- Function: the pivot between a shoulder link and the forked bracket that carries an arm unit. It swivels freely all day.
- The link holds two flanged ball bearings, 10 mm bore and 5 mm wide. The outer faces of their inner rings are 44.4 mm apart, and those rings measure 12.9 mm outside. A spacer between them, 34.4 mm long with a 10.2 mm bore, keeps them apart and carries the press's force from one to the other.
- The fork's inner faces are 45.4 mm apart. An M6 bolt passes through both lugs and clamps them together.
- The fork must slide over the finished link by hand, with nothing loose to line up.
- The fork mustn't rub on the bearings' outer rings.
- Load: 15 N m of tilting moment between fork and link.
- Sweat and damp. 1,000 needed each year.

The axle has to turn with the fork while the link turns round it, so it is pressed into the inner rings and clamped end to end by the bolt. It is a 10.01 mm sleeve with a 6.1 mm bore for the M6.

One end has a flange, 12.5 mm across and 0.5 mm thick. It rests on the inner ring only and serves as the shim that would otherwise lie loose in the fork. The other end stands 0.4 mm proud of its ring. The overall length is 45.3 mm, so the fork slides on with 0.1 mm of play, which the bolt takes up.

The bearings' centres are 39.4 mm apart, so 15 N m puts about 380 N on each. At a friction of 0.15 the clamp needs some 2.5 kN to hold that, well within an M6.

42CrMo4 at 30 HRC is turned and then ground for the press fit. Zinc is masked off the seat. A 0.4 mm chamfer leads it into the bearings.

CAD program (CadQuery, mm):

```python
"""Outer axle. Pressed through the link's bearings, with the far inner ring on the anvil. Both its ends stand proud of them, so that nothing loose lies in the fork."""

import cadquery as cq

BIG_BEARING = 10, 12.9, 19, 21  # F6800: bore, inner ring, outside, flange
FLANGE_T = 1
SHIM_T = 0.5
SPACER_D = 12.5
FLANGE_GAP = 0.2
SHAFT_D, LEAD_IN = BIG_BEARING[0], 0.4
LINK_H = 42
STACK = LINK_H / 2 + FLANGE_GAP + FLANGE_T + SHIM_T  # half the height of a boss with bearings and shims
AXLE_D = SHAFT_D + 0.01
AXLE_BORE = 6.1
FORK_PLAY = 0.1

result = (
    cq.Workplane("XY", origin=(0, 0, FORK_PLAY - STACK))
    .circle(AXLE_D / 2)
    .extrude(2 * STACK - SHIM_T - FORK_PLAY)
    .faces("<Z")
    .edges()
    .chamfer(LEAD_IN)
    .faces(">Z")
    .workplane()
    .circle(SPACER_D / 2)
    .extrude(SHIM_T)
    .faces(">Z")
    .workplane()
    .hole(AXLE_BORE)
)
```
